The shoulder end of a welding robot's lower arm has a round opening, 156 mm across, through which a fitter reaches the twelve screws that hold the arm to its reducer. This part closes it against spatter and dust and must bear a 200 N push from a hand. Its seat is a flat rim 184 mm across with four M4 threads on a 169 mm circle, at 45° to the arm's length; the screw heads lie 42 mm below the rim, and 300 robots a year need one each.

A plain disc does the job, so nothing needs forming: I cut it by laser from S235 sheet, tumble it and powder-coat it. Steel stands up to spatter better than a moulded plastic lid.

At 2 mm thick, a 200 N push in the middle bends it by about 0.5 mm, far from the screw heads 42 mm below. The disc is 182 mm across. It laps the opening by 13 mm for a bead of sealant and stays 1 mm inside the rim, so no edge overhangs it. The four 4.5 mm holes lie in the middle of that lap.

CAD program (build123d, mm):

```python
"""Shoulder cap.

Z runs along the arm and -Y points out of the opening. The origin is on the opening's axis, 134 mm below the rim, so the cap lies from Y = -134 (its seat) to Y = -136.
"""

import math
from collections import namedtuple
from build123d import *

ARM_LENGTH = 590  # J2 to J3
PITCH = {3: 0.5, 4: 0.7, 5: 0.8, 6: 1, 8: 1.25, 10: 1.5, 12: 1.75, 16: 2, 25: 1.5, 36: 4}
TAP_DRILL = {3: 2.5, 4: 3.3, 5: 4.2, 6: 5, 8: 6.8, 10: 8.5, 12: 10.2, 25: 23.5, 36: 32}
CLEARANCE = {3: 3.4, 4: 4.5, 5: 5.5, 6: 6.6, 8: 9, 10: 11, 16: 18}
COUNTERBORE = {3: 6.5, 4: 8, 5: 10, 6: 11, 8: 15, 10: 18}
LEAD_IN = 0.5
WAYS = {"+X": ((1, 0, 0), (0, 1, 0)), "-X": ((-1, 0, 0), (0, 1, 0)), "+Y": ((0, 1, 0), (1, 0, 0)), "-Y": ((0, -1, 0), (1, 0, 0)), "+Z": ((0, 0, 1), (1, 0, 0)), "-Z": ((0, 0, -1), (1, 0, 0))}


def at(x, y, z, way="+Z", spin=0):
    """A place whose own Z points that way."""
    return Plane((x, y, z), x_dir=WAYS[way][1], z_dir=WAYS[way][0]).location * Rot(0, 0, spin)


def polar(r, angle, u=0, v=0):
    return u + r * math.cos(math.radians(angle)), v + r * math.sin(math.radians(angle))


def spaced(count, first=0):
    return [first + 360 * k / count for k in range(count)]


def circle_of(place, pcd, angles):
    return [place * Pos(*polar(pcd / 2, a)) for a in angles]


def band(circles, grow=0):
    """The outline of a band laid anticlockwise round circles (u, v, r); a negative r is a hollow curve."""
    rounds = [(Vector(u, v), r + grow) for u, v, r in circles]
    if len(rounds) == 1:
        return Wire.make_circle(rounds[0][1], Plane(rounds[0][0]))
    runs = []
    for (a, ra), (b, rb) in zip(rounds, rounds[1:] + rounds[:1]):
        turn = math.atan2((b - a).Y, (b - a).X) - math.acos((ra - rb) / (b - a).length)
        out = Vector(math.cos(turn), math.sin(turn))
        runs.append((a + out * ra, b + out * rb))
    return Wire([edge for (p, q), (s, _) in zip(runs, runs[1:] + runs[:1]) for edge in (Edge.make_line(p, q), Edge.make_tangent_arc(q, (q - p).normalized(), s))])


def level(axis, height):
    return {"X": Plane.YZ.offset(height), "Y": Plane.XZ.offset(-height), "Z": Plane.XY.offset(height)}[axis]


def outline(axis, height, circles, grow=0):
    return level(axis, height) * Face(band(circles, grow))


def prism(axis, circles, start, end, grow=0):
    return Solid.extrude(outline(axis, start, circles, grow), Vector(WAYS["+" + axis][0]) * (end - start))


def chamfered(profile):
    """A half section (r, z) with its outer corners broken; a third number sets that corner's chamfer."""
    points = [Vector(p[0], p[1]) for p in profile]
    sense = sum(a.cross(b).Z for a, b in zip(points, points[1:] + points[:1]))
    out = []
    for k, p in enumerate(points):
        back, ahead = points[k - 1] - p, points[(k + 1) % len(points)] - p
        size = profile[k][2] if len(profile[k]) > 2 else min(LEAD_IN, 0.3 * back.length, 0.3 * ahead.length)
        square = abs(back.normalized().dot(ahead.normalized())) < 0.1
        if size >= 0.2 and square and p.X > 0 and ahead.cross(back).Z * sense > 0:
            out += [p + back.normalized() * size, p + ahead.normalized() * size]
        else:
            out.append(p)
    return [(round(p.X, 4), round(p.Y, 4)) for p in out]


def half_section(profile, place=Location(), sharp=False):
    """The sketch that is revolved about the place's Z."""
    points = [p[:2] for p in profile] if sharp else chamfered(profile)
    return place * Face(Wire.make_polygon([(r, 0, z) for r, z in points]))


def round_body(profile, place=Location()):
    return place * Solid.revolve(half_section(profile, sharp=True), 360, Axis.Z)


Cut = namedtuple("Cut", "kind places size depth")


def cutter(cut):
    r, deep = (0 if isinstance(cut.size, list) else cut.size / 2), -cut.depth
    if cut.kind in ("pocket", "face"):
        return prism("Z", cut.size, 0, deep)
    if cut.kind == "tap":  # the tap drill goes three pitches further
        core, end = TAP_DRILL[cut.size] / 2, deep - 3 * PITCH[cut.size]
        return round_body([(0, 0), (r, 0), (r, deep), (core, deep), (core, end), (0, end)])
    if cut.kind == "seat":
        return round_body([(0, 0), (r + LEAD_IN, 0), (r, -LEAD_IN), (r, deep), (0, deep)])
    return round_body([(0, 0), (r, 0), (r, deep), (0, deep)])


def machine(cuts):
    """Takes the cuts out of the part that is being built."""
    for cut in cuts:
        shape = cutter(cut)
        add([place * shape for place in cut.places], mode=Mode.SUBTRACT)


class Bolts:
    """A set of socket screws. Each place lies on the joint face, with Z toward the head; grip is what the head, or its washer, clamps."""

    def __init__(self, places, m, length, grip, washer=(0, 0, 0)):
        self.places, self.m, self.length, self.grip, self.washer = places, m, length, grip, washer
        self.seats = [p * Pos(0, 0, grip) for p in places]
        self.heads = [p * Pos(0, 0, washer[2]) for p in self.seats]

    def tapped(self, through=0):
        return Cut("tap through", self.places, self.m, through) if through else Cut("tap", self.places, self.m, math.ceil(self.length - self.grip - self.washer[2]) + math.ceil(1.5 * PITCH[self.m]))

    def clear(self):
        return Cut("drill", self.seats, CLEARANCE[self.m], self.grip)

    def sunk(self, depth):
        return Cut("spot", [p * Pos(0, 0, depth) for p in self.heads], COUNTERBORE[self.m], depth)


HUBS = {"Shoulder": (0, 107, 78, -134), "Elbow": (ARM_LENGTH, 75, 50, -118)}
CAP_T, CAP_LAP = 2, 13
CAP_BOLTS = {name: Bolts(circle_of(at(0, y, z, "-Y"), 2 * r + CAP_LAP, spaced(4, 45)), 4, 10, CAP_T) for name, (z, _, r, y) in HUBS.items()}


def slab(axis, circles, start, end, cuts=()):
    with BuildPart() as part:
        extrude(outline(axis, start, circles), end - start, dir=WAYS["+" + axis][0])
        machine(cuts)
    return part.part


name = "Shoulder"

z, _, r, y = HUBS[name]

result = slab("Y", [(0, z, r + CAP_LAP)], y - CAP_T, y, [CAP_BOLTS[name].clear()])
```
